Please design the top of the steel pedestal that carries our casting extractor. Take the pedestal's vertical centreline as datum. Below, the top rests on a closed box of 5 mm walls, 480 mm (x) by 610 mm (y) outside, and is joined to it for good.

Above, the machine's base stands on four levelling pads, each 80 x 30 mm with the long side along x, centred at x = ±200 and y = ±322 mm. An M16 bolt comes up through the middle of each pad from underneath, with a 30 mm washer, and has to be reached from outside the walls. One pad can press down with 3 kN or pull up with 1.5 kN.

Nothing may stand out beyond the 600 x 730 mm floor frame. The hall is hot and oily. We need 40 a year.

The pads lie outside the walls, so this is a plate with a loaded overhang. I make it from 6 mm S235, laser-cut, with all four edges bent down to a depth of 40 mm to stiffen the rim.

In plan it is 555 x 700 mm, inside the floor frame. The 700 mm comes from the bolts. Between the wall at y = 305 and the start of the bend at 338 there are 33 mm of flat, and the 30 mm washer fills 307 to 337. That leaves 2 mm beside the wall, and a fillet weld with 4 mm legs would lift the washer, so the seam outside the wall stops 20 mm from each bolt's middle, on both sides of it.

With 3 kN on a pad 17 mm outside the wall, spread over about 114 mm of plate, the stress is 51,000 / (114 x 6² / 6) = 75 MPa, without counting the rim's help.

The four 18 mm holes are drilled after bending, because they lie close to the bends. Each corner gets a 12 mm square relief, so the edges bend without tearing; a small block welded in fills it afterwards.

CAD program (build123d, mm):

```python
"""Pedestal top, drawn upside down: z = 0 is the face that carries the pads, and the edges point up."""

from build123d import *

CLEAR = {3: 3.4, 4: 4.5, 5: 5.5, 6: 6.6, 8: 9, 10: 11, 12: 13.5, 16: 18}  # ISO 273, medium, but 18 instead of 17.5 for M16
TOP, TOP_T, TOP_R = (555, 700, 40), 6, 6
BASE_BOLT_GRID = (400, 644)


def grid(dx, dy, centre=(0, 0)):
    return [(centre[0] + i * dx / 2, centre[1] + j * dy / 2) for i, j in ((-1, -1), (1, -1), (1, 1), (-1, 1))]


HIGH = (Align.CENTER, Align.CENTER, Align.MAX)
UP = (0, 0, 1)


def facing(way, points):
    """Places on a face that looks that way."""
    return Locations(*[Plane(point, z_dir=way).location for point in points])


def on_top(z, points, way=UP):
    return facing(way, [(x, y, z) for x, y in points])


def drilled(d, depth):
    Cylinder(d / 2, depth, align=HIGH, mode=Mode.SUBTRACT)


def tray(size, t, r):
    """A sheet with four sides bent up and a relief at each corner."""
    bend = r + t
    for plane, across, along in ((Plane.XZ, size[0], size[1]), (Plane.YZ, size[1], size[0])):
        with BuildSketch(plane) as section:
            with Locations((0, size[2])):
                RectangleRounded(across, 2 * size[2], bend)
                RectangleRounded(across - 2 * t, 2 * (size[2] - t), r, mode=Mode.SUBTRACT)
            with Locations((0, 2 * size[2])):
                Rectangle(2 * across, 2 * size[2], mode=Mode.SUBTRACT)
        extrude(section.sketch, amount=along / 2 - bend, both=True)


with BuildPart() as top:
    tray(TOP, TOP_T, TOP_R)
    with on_top(TOP_T, grid(*BASE_BOLT_GRID)):
        drilled(CLEAR[16], TOP_T)

result = top.part
```
